A robot's front bumper is a curved 3 mm ABS skin that slides back 10 mm when it hits something. Two brackets join it to a sliding steel carrier under the chassis. I need that bracket, 600 a year.

Heights are from the floor, depths back from the skin's foremost line. Where the bracket stands, the skin's inner face is 12.5 mm deep at 26 mm height, 7.5 at 52 and 6.8 at 61. The skin's lower edge is at 18 mm. The carrier is 2 mm sheet with its underside at 63.5 mm. It has an upright leg, reaching down to 43.5 mm, that lies flat against the bracket's outer side, with 4 mm holes at 52 mm height and depths of 32 and 54 mm. Stay within 75 mm depth.

The worst hit is low down: 150 N per bracket at 26 mm height, while the stop that takes the push sits at 71 mm. Damp floors.

The bracket has two jobs: a front edge to glue to the skin and a flat side to screw to the carrier. A plate does both. It is milled from 10 mm ABS sheet, the same plastic as the skin, so solvent glue bonds the two. A laser would melt and char ABS this thick, and the fumes hold hydrogen cyanide.

The front edge follows the skin's inner face with 0.05 mm for glue, from 26 to 61 mm height. That puts the bottom 8 mm above the skin's own lower edge, so the skin meets the floor first. The top stays 2.5 mm under the carrier. Toward the back the plate narrows to 18 mm high.

Two 2.7 mm holes go right through for 3.5 mm tapping screws, 22 mm apart. The low hit turns the bracket with 150 × 45 = 6.8 N m, or 310 N on each screw. Spread over 3.5 × 10 mm that is 9 MPa, well inside what ABS stands. Plain through holes also make the plate the same from both sides, so it fits left or right.

The part in FreeCAD (millimetres):

```python
"""Bumper rib, lying on its side: x runs forward, with the skin's foremost line at x = 236, and y is the height from the floor."""

import FreeCAD as App
import Part
from FreeCAD import Vector

BASE_FRONT = 236
BASE_LEVELS = ((18, 15), (26, 9), (52, 4.5), (112, 0), (222, 0))  # height, and how far the skin's outer face lies back from its foremost line
PANEL_T = 3
BUMPER_RIB_TOP = 61
BUMPER_SCREW_Z = 52
RIB_T = 10
RIB_FOOT = 172
RIB_SCREWS = (182, 204)
PILOT_HOLE = 2.7


def drilled(sketch, d, points):
    """Round holes in the sketch in hand."""
    discs = [Part.Face(Part.Wire(Part.makeCircle(d / 2, Vector(x, y, 0)))) for x, y in points]
    return sketch.cut(discs)


RIB_EDGE = BASE_FRONT - PANEL_T - 0.05


def rib_slope(edge, z):
    """A rib's edge at a height where the skin slopes in."""
    (z0, inset), (z1, _) = BASE_LEVELS[2:4]
    return edge - inset * (z1 - z) / (z1 - z0), z


(low, inset), (knee, _) = BASE_LEVELS[1:3]
points = [(RIB_FOOT, BUMPER_RIB_TOP), (RIB_FOOT, BUMPER_RIB_TOP - 18), (RIB_EDGE - inset - 12, low), (RIB_EDGE - inset - 0.15 * PANEL_T, low),
          rib_slope(RIB_EDGE, knee), rib_slope(RIB_EDGE, BUMPER_RIB_TOP)]
sketch = Part.Face(Part.makePolygon([Vector(x, y, 0) for x, y in points + points[:1]]))
sketch = drilled(sketch, PILOT_HOLE, [(at, BUMPER_SCREW_Z) for at in RIB_SCREWS])
part = sketch.extrude(Vector(0, 0, RIB_T))

result = part
Part.show(result)
```
